The stem carries 7.2 N m from a hand lever to the ball of a seacock, and must never be blown out by 27.6 bar of sea water, even with its gland nut off. All distances run outward from the ball's centre.

- Ball: 33 mm, with a slot at right angles to its bore, 5 mm wide, whose floor is at 12.
- Thrust washer: 14 mm outside, 10 mm bore, from 18.2 to 19, in a 14.5 mm recess.
- Body and gland nut: 10 mm bore, from 19 to 35.5, with packing round the stem from 20.5 to 23.
- Lever: inner face at 37.5, 2.5 mm thick; its hole is 8.2 mm across with flats 5.7 mm apart, parallel to the ball's bore.
- Above it: a 2 mm spring washer and an M8 nut 7.5 mm high.

The only way in is the ball chamber, through a 35 mm mouth. Volume is 4,000 a year.

Blow-out is prevented by shape: a 14 mm collar sits inside the body and cannot pass the 10 mm bore. At 27.6 bar the thrust is 214 N, which the washer takes.

Phosphor bronze bar suits sea water and turns well. The shank is 9.94 mm, a close running fit that supports the packing.

The inner end is a tang 4.88 mm thick and 14 mm wide, with its tip at 12.2, just off the slot's floor. It lies across the ball's bore, at right angles to the lever's flats.

The outer end is 8 mm with flats 5.5 mm apart. The lever rests on the shoulders where they begin, so the nut clamps the lever and not the packing. At full torque the flats see about 340 MPa, evenly spread, if the nut is slack, so its clamp matters.

The stem ends flush with the nut at 49.5. At 37.3 mm long it is longer than the mouth is wide, and goes in thread first, tilted.

CAD program (FreeCAD, mm):

```python
"""Stem."""

import FreeCAD as App
import Part
from FreeCAD import Vector

BREAK = 0.4  # chamfer on machined edges
SLOT_W = 5
TANG_END = 12.2
COLLAR_FROM = 16.8
COLLAR_TO = 18.2
STEM_BORE = 10
STEM_COLLAR_D = 14
PLAY = 0.06
STEM_D, TANG_T = STEM_BORE - PLAY, SLOT_W - 2 * PLAY
LEVER_AT = 37.5
STEM_FLATS = 5.5
STEM_END = 49.5
NUT_D = 8
SEAM_ANGLE = 64  # puts the seam in material that both the tang and the flats cut away


def turned(profile):
    """The solid of revolution of a closed (radius, height) outline about the Z axis."""
    points = [Vector(r, 0, z) for r, z in profile]
    face = Part.Face(Part.makePolygon(points + points[:1]))
    return face.revolve(Vector(0, 0, 0), Vector(0, 0, 1), 360)


def stem_outline():
    """(radius, distance from the ball's centre) of the turned stem, from the tang to the threaded end."""
    collar, shank, thread = STEM_COLLAR_D / 2, STEM_D / 2, NUT_D / 2
    return [(collar - BREAK, TANG_END), (collar, TANG_END + BREAK), (collar, COLLAR_TO),
            (shank, COLLAR_TO), (shank, LEVER_AT - 0.5), (shank - 0.2, LEVER_AT), (thread, LEVER_AT), (thread, STEM_END - 0.8), (thread - 0.8, STEM_END)]


tang_sides = [
    Part.makeBox(STEM_COLLAR_D, 2 * STEM_COLLAR_D, COLLAR_FROM - TANG_END,
                 Vector(x, -STEM_COLLAR_D, TANG_END))
    for x in (-TANG_T / 2 - STEM_COLLAR_D, TANG_T / 2)
]
flat_sides = [
    Part.makeBox(2 * NUT_D, NUT_D, STEM_END - LEVER_AT,
                 Vector(-NUT_D, y, LEVER_AT))
    for y in (-STEM_FLATS / 2 - NUT_D, STEM_FLATS / 2)
]

stem = turned([(0, TANG_END), *stem_outline(), (0, STEM_END)])
stem.rotate(Vector(0, 0, 0), Vector(0, 0, 1), SEAM_ANGLE)
stem = stem.cut(tang_sides + flat_sides).removeSplitter()

result = stem
Part.show(result)
```
